Under the plunger of a heat press hangs a sprung head. This plate passes the plunger's thrust to the springs. The datum is the plunger's shoulder, on its axis; x runs across.

- Plunger: the shoulder is 15 mm across and bears from above. A M10 stem goes through and takes a lock nut, 16 mm across flats, from below.
- Six springs, 17 mm outside, push up from below on a 106 mm circle, the first at 30 degrees from x. Their upper ends lie 12 mm below the datum.
- An 8 mm guide post slides through at each spring. Its 15 mm head rests on top when the press is open.
- Two screws lie below at x = ±30 and must be reached with a screwdriver from above.
- Load: 2,500 N of thrust; 6.4 kg hanging when open.
- The air is warm, above a heated plate.
- 20,000 a year.

Thrust enters at the middle and leaves on a 53 mm radius, so the plate works in bending. A flat 3 mm disc, supported at the springs, would see at least 380 MPa round the shoulder, above the 355 MPa yield of S355. Pressing the middle up into a dome stiffens the same sheet, and its height also bridges the 12 mm between shoulder and spring tops: 9 mm of dome and 3 mm of sheet. The lock nut sits largely inside.

The plate is blanked from 3 mm S355, drawn and powder coated. Its bends are broad curves, which suits a shallow draw. The rim stays flat, so that springs and post heads seat squarely.

Metal is needed only at the springs, so the outline has six lobes, about 128 mm over the tips, with waists between them. The posts slide in 8.6 mm holes and the stem passes a 10.5 mm hole. Two 12 mm holes at x = ±30 let the screwdriver through.

The model, in CadQuery:

```python
"""Domed plate. z = 0 is the rim's underside, 12 mm below the datum at the plunger's shoulder; z points up."""

from math import cos, radians, sin, tan
import cadquery as cq

PLUNGER_Z = 244
STEM_D = 10
COVER_Z = 192
DISC_T = 3
PLATE_T = 5
KEY_X = 30
KEY_SCREWS = [(s * KEY_X, 0) for s in (-1, 1)]
POST_R = 53
POST_D = 8
POST_L = 35
POSTS = [(POST_R * cos(radians(a)), POST_R * sin(radians(a))) for a in range(30, 390, 60)]
SPRING_Z = COVER_Z + DISC_T + PLATE_T
DOME_T, DOME_R, DOME_FLAT, DOME_LOBE, DOME_WAIST, DOME_HOLE = 3, 42, 11, 12, 49, 12
DOME_Z = SPRING_Z + POST_L - DOME_T
DOME_H = PLUNGER_Z - DOME_Z - DOME_T
DOME_BORE = STEM_D + 0.5


def rounded(plane, corners):
    """A closed outline on the plane from corners (x, y, radius)."""
    outline = cq.Workplane(plane)
    points = [cq.Vector(x, y) for x, y, _ in corners]
    for i, (x, y, radius) in enumerate(corners):
        corner = points[i]
        back = (points[i - 1] - corner).normalized()
        ahead = (points(i + 1) if callable(points) else points[(i + 1) % len(points)]) - corner
        ahead = ahead.normalized()
        half = back.getAngle(ahead) / 2
        start = corner + back * (radius / tan(half))
        outline = outline.lineTo(start.x, start.y) if i else outline.moveTo(start.x, start.y)
        if radius:
            middle = corner + (back + ahead).normalized() * (radius / sin(half) - radius)
            end = corner + ahead * (radius / tan(half))
            outline = outline.threePointArc((middle.x, middle.y), (end.x, end.y))
    return outline.close()


def lobed(count, start, tip, valley):
    """A star whose tips and valleys are each (distance of the corner, radius)."""
    corners = []
    for k in range(2 * count):
        a = radians(start + k * 180 / count)
        r, radius = (tip, valley)[k % 2]
        corners.append((r * cos(a), r * sin(a), radius))
    return rounded("XY", corners)


def dome_body(lift):
    """What lies under the domed plate's lower face, or with lift = DOME_T under its upper face."""
    return rounded("XZ", [
        (0, -20, 0), (90, -20, 0), (90, lift, 0), (DOME_R + lift * 0.17, lift, 8 - lift),
        (DOME_R - 17 + lift * 0.27, DOME_H - 3.2 + lift * 0.96, 30 + lift),
        (DOME_FLAT + lift * 0.11, DOME_H + lift, 20 + lift), (0, DOME_H + lift, 0),
    ]).revolve(360, (0, 0), (0, 1))


def dome_outline():
    return lobed(len(POSTS), 30, (POST_R + DOME_LOBE + 9, DOME_LOBE), (DOME_WAIST - 4, 18))


blank = (
    dome_outline()
    .pushPoints([(0, 0)]).circle(DOME_BORE / 2)
    .pushPoints(POSTS).circle((POST_D + 0.6) / 2)
    .pushPoints(KEY_SCREWS).circle(DOME_HOLE / 2)  # for the screwdriver
    .extrude(20, both=True)
)

plate = dome_body(DOME_T).cut(dome_body(0)).intersect(blank)

result = plate
```
